A capacitive fingertip needs a shield under its sensing film, driven so that the sensor does not look inward. Two sit in each tip, left and right: 50 a year.

Angles count from the middle of the pad. The shield lies on a plastic core of 7.8 mm radius, in a bay 26 mm long. The film outside it starts at 8.1 mm radius. At 86 degrees a tail of the film, 10 mm wide and centred in the bay, turns inward to the circuit board. The core's surface ends at about 111 degrees, where its back is open. There a 0.5 mm wire from the board is soldered to the shield's inner face at 115 degrees, 9 to 11.5 mm from the middle of the bay. A further shield in the back cover begins at 121 degrees. The two halves must not touch at the middle of the pad. A press of 8 N on the pad passes through the shield into the core; it bears no other load.

The film leaves 0.3 mm between itself and the core, so the shield is 0.3 mm copper sheet, which also solders well. It is laser-cut flat and curled to 7.8 mm radius; at fifty a year no press tool is worth making.

It runs from 3 to 119 degrees. The 3 degrees at the start leave 0.8 mm between the two halves. The far end stands 8 degrees past the edge of the core, so the wire can be soldered to its bare inner face, and it stops just before the cover's shield.

A notch 11 mm wide, from 86 degrees to the edge, lets the film's 10 mm tail through with 0.5 mm a side. The two strips beside it, 7.2 mm each, carry the shield on round and give the wire its place. At 25.4 mm long it drops into the bay with 0.3 mm at each end. The shape is symmetrical, so the same piece fits left and right.

The model, in CadQuery:

```python
"""Guard electrode. It lies behind the sensing film (the "wing" of the names below), and leaves the back open for the board, and a notch for the film's tail. x runs along the core's axis from the middle of the bay; +z points to the middle of the pad."""

import cadquery as cq

CORE_R = 7.8
GUARD_T = 0.3
LAYER_L = 25.4
LAYER_START = 3
WING_END = 86
GUARD_END = 119
TAIL_W = 10


def curled(radius, thickness, start, end, length):
    """A sheet curled about x, from one angle to another."""
    return (
        cq.Workplane("XZ")
        .moveTo(0, radius + thickness / 2)
        .rect(length, thickness)
        .revolve(end - start, (0, 0, 0), (1, 0, 0))
        .rotate((0, 0, 0), (1, 0, 0), -end)
    )


guard = curled(CORE_R, GUARD_T, LAYER_START, GUARD_END, LAYER_L).cut(
    curled(CORE_R - 1, 2, WING_END, 180, TAIL_W + 1)
)

result = guard
```
